- Holds a battery pack down in a robot that is thrown and may land upside down.
- Datum: the level of two pads on the floor plate, midway between them.
- Pads: 14 mm wide, centred 47.5 mm to each side and ending at 54.5 mm. Each has a hole for an M3 screw from below.
- Pack: 200 g, 70 mm wide between the pads. Its top is 17.6 mm above the datum once the foam under it is pressed by 1 mm.
- Tray round the pack: 73.6 mm wide outside.
- Leads leave the pack's sides through gaps that begin 9.5 mm from the middle, fore and aft.
- Load: about 110 g on landing, or 216 N upward.
- Dry, inside a sealed hull. The pack must come out for replacement.
- Quantity: 100 a year.

A bent strip does this with no tool of its own: up one side of the pack, over the top and down the other, with a foot on each pad. The leads leave 19 mm between them, so the strip is 18 mm wide.

The legs stand 74 mm apart inside, just clear of the tray. Their 2 mm inside bend radius ends where the pack's top begins, so the strap lies flat across all 70 mm. Its underside is at 17.6 mm, which keeps the foam pressed and stops rattle.

I use 2 mm 5052-H32, which takes such bends cold. Treated as a simple beam under an even load, the top sees 216 x 76 / 8 / 12 = 170 MPa, below its yield of about 190.

Each foot has a 4.2 mm hole for a pressed-in M3 nut. The screws come from below, so nobody has to hold a loose nut inside the hull.

The model, in FreeCAD:

```python
"""Battery strap."""

import FreeCAD as App
import Part
from FreeCAD import Vector

DECK_Z, BELLY_T = 22.5, 5
SEAM_Z = BELLY_T - DECK_Z
FLOOR_T = 1.6
PACK = (74.5, 70, 19)
FOAM_SET = 2
STRAP_W = 18
STRAP_T = 2
STRAP_R = 2
STRAP_SCREW_Y = 47.5
STRAP_END_Y = 54
CLINCH_HOLE = 4.2
PACK_Z = -DECK_Z + FLOOR_T + FOAM_SET
STRAP_H, STRAP_LEG_Y = PACK_Z + PACK[2] - SEAM_Z, PACK[1] / 2 + STRAP_R + STRAP_T / 2


def bends(shape, *heights):
    """The edges across the strap at its corners, at the given heights."""
    return [
        e for e in shape.Edges
        if abs(e.CenterOfMass.x) < 0.01
        and abs(e.CenterOfMass.y) < STRAP_LEG_Y + STRAP_T
        and any(abs(e.CenterOfMass.z - z) < 0.01 for z in heights)
    ]


inner_y, outer_y = STRAP_LEG_Y - STRAP_T / 2, STRAP_LEG_Y + STRAP_T / 2
half = [
    (inner_y, STRAP_H), (inner_y, 0), (STRAP_END_Y, 0),
    (STRAP_END_Y, STRAP_T), (outer_y, STRAP_T), (outer_y, STRAP_H + STRAP_T),
]
outline = half + [(-y, z) for y, z in reversed(half)]
points = [Vector(-STRAP_W / 2, y, z) for y, z in outline]
strap = Part.Face(Part.makePolygon(points + points[:1])).extrude(Vector(STRAP_W, 0, 0))

# inside of the bends, then outside
strap = strap.makeFillet(STRAP_R, bends(strap, STRAP_T, STRAP_H))
strap = strap.makeFillet(STRAP_R + STRAP_T, bends(strap, 0, STRAP_H + STRAP_T))

for y in (-STRAP_SCREW_Y, STRAP_SCREW_Y):
    strap = strap.cut(Part.makeCylinder(CLINCH_HOLE / 2, STRAP_T, Vector(0, y, 0)))

result = strap
Part.show(result)
```
